At the rear of the recorder's arm, a solenoid pushes the pens down and a small spring lifts them again. This part supports that spring, and closes the opening beside it so that fingers stay off the pulleys. 300 a year.

Datum: the flank of the arm's rear block, midway between its two M2.5 threads at y = ±15; x is outward, z up.

- Opening in the flank: y = -11 to 11, z = -21 to 16.8.
- Solenoid: axis at x = 9, y = 2. It uses the same two threads, and the back of its mounting lug is 8 mm from its axis.
- Spring: on the solenoid's axis, 5 mm outside and 4.2 mm inside. Its upper end is at z = -14.2 with the pens down, where it is 7 mm long and pushes with 3.6 N. Its lower end must not wander.
- Keep above z = -25.5.

The arm accelerates at 16 m/s², so weight counts.

The solenoid's lug leaves exactly 1 mm between itself and the block. A 1 mm sheet fits there, and the two solenoid screws clamp it with no fixings of its own. I laser-cut it from DC01, bend it once and paint it.

The upright plate is 37.5 mm long and reaches z = 16.8. It covers the opening except for slits under 2 mm high beside the foot.

The foot is 14 mm wide and turns outward at the bottom. Its top lies at z = -21.2, which gives the spring its 7 mm. The load acts 8.5 mm from the plate's middle: 3.6 x 8.5 = 31 N mm. On a section of 14 x 1² / 6 = 2.3 mm³ that is 13 MPa, so thicker sheet would only add weight.

An M2 thread in the foot takes a short pan-head screw. Its 4 mm head fits inside the spring and keeps the lower end in place.

The model, in build123d:

```python
"""Spring seat. Closes the flank of the arm's rear block, and carries the spring that lifts the pens on its foot.

Drawn in its place on the arm: the brief's datum is at (-19.5, 167, 100), and the brief's x and y point to -x and -y here.
"""

from build123d import *

X, Y, Z = Vector(1, 0, 0), Vector(0, 1, 0), Vector(0, 0, 1)
UP = (Align.CENTER, Align.CENTER, Align.MIN)
CUT = Mode.SUBTRACT
CLEAR = {2: 2.4, 2.5: 2.9, 3: 3.4, 4: 4.5, 6: 6.6}
ARM_HALF, ARM_TOP, ARM_T, ARM_Y = 19.5, 118, 1.2, (-169, 186)
HEAD_X, HEAD_Z = (-ARM_HALF, 18), (79, ARM_TOP - ARM_T)
BEAM_Z = HEAD_Z[0] - ARM_T
REAR_FACE = 148
Y_RODS_Z = (84, 109)
CORD_Z = sum(Y_RODS_Z) / 2
SOLENOID = Vector(-28.5, 165, 95)
SOLENOID_SCREWS_Y, SOLENOID_SCREW_Z, SEAT_T = (152, 182), 100, 1


def outline(points):
    """A sketch through the points; a third number rounds that corner."""
    with BuildSketch() as shape:
        Polygon(*[p[:2] for p in points], align=None)
        for u, v, radius in (p for p in points if len(p) == 3):
            fillet(shape.vertices().sort_by_distance((u, v, 0))[0], radius)
    return shape.sketch


def prism(axis, sketch, span, mode=Mode.ADD):
    """Extrudes a sketch over span: drawn in y, z for X, in x, z for Y, and in x, y for Z."""
    plane = Plane.YZ if axis == X else Plane.XZ if axis == Y else Plane.XY
    extrude(Pos(axis * span[0]) * (plane * sketch), span[1] - span[0], dir=axis, mode=mode)


def block(x, y, z, mode=Mode.ADD):
    """A box between the limits."""
    with Locations(tuple(sum(span) / 2 for span in (x, y, z))):
        Box(*(abs(b - a) for a, b in (x, y, z)), mode=mode)


def rounds(spots, way, d, length, mode=Mode.ADD):
    """Cylinders that start at the spots and run along way."""
    with Locations(*[Plane(spot, z_dir=way) for spot in spots]):
        Cylinder(d / 2, length, align=UP, mode=mode)


def holes(spots, way, d, depth):
    rounds(spots, way, d, depth, CUT)


def folded(line, t):
    """The section of a sheet that lies left of the line, bent at a radius of one thickness."""
    spots = [Vector(p) for p in line]
    lefts = [Z.cross(b - a).normalized() for a, b in zip(spots, spots[1:])]
    near, far = [line[0]], [tuple(spots[0] + lefts[0] * t)[:2]]
    for spot, a, b in zip(spots[1:], lefts, lefts[1:]):
        inner = spot + (a + b) * (t / (1 + a.dot(b)))
        radii = (2 * t, t) if a.cross(b).Z > 0 else (t, 2 * t)
        near.append((spot.X, spot.Y, radii[0]))
        far.append((inner.X, inner.Y, radii[1]))
    return outline(near + [line[-1], tuple(spots[-1] + lefts[-1] * t)[:2]] + far[::-1])


def about(middle, size):
    return middle - size / 2, middle + size / 2


plate = (HEAD_X[0] - SEAT_T, HEAD_X[0])
with BuildPart() as seat:
    prism(Y, folded([(SOLENOID.X - 4.5, BEAM_Z), (plate[1], BEAM_Z), (plate[1], CORD_Z)], SEAT_T), about(SOLENOID.Y, 14))
    block(plate, (REAR_FACE + 0.5, ARM_Y[1]), (BEAM_Z + 3 * SEAT_T, HEAD_Z[1]))
    holes([(plate[0], y, SOLENOID_SCREW_Z) for y in SOLENOID_SCREWS_Y], X, CLEAR[2.5], SEAT_T)
    holes([(SOLENOID.X, SOLENOID.Y, BEAM_Z)], Z, 2, SEAT_T)

result = seat.part
```
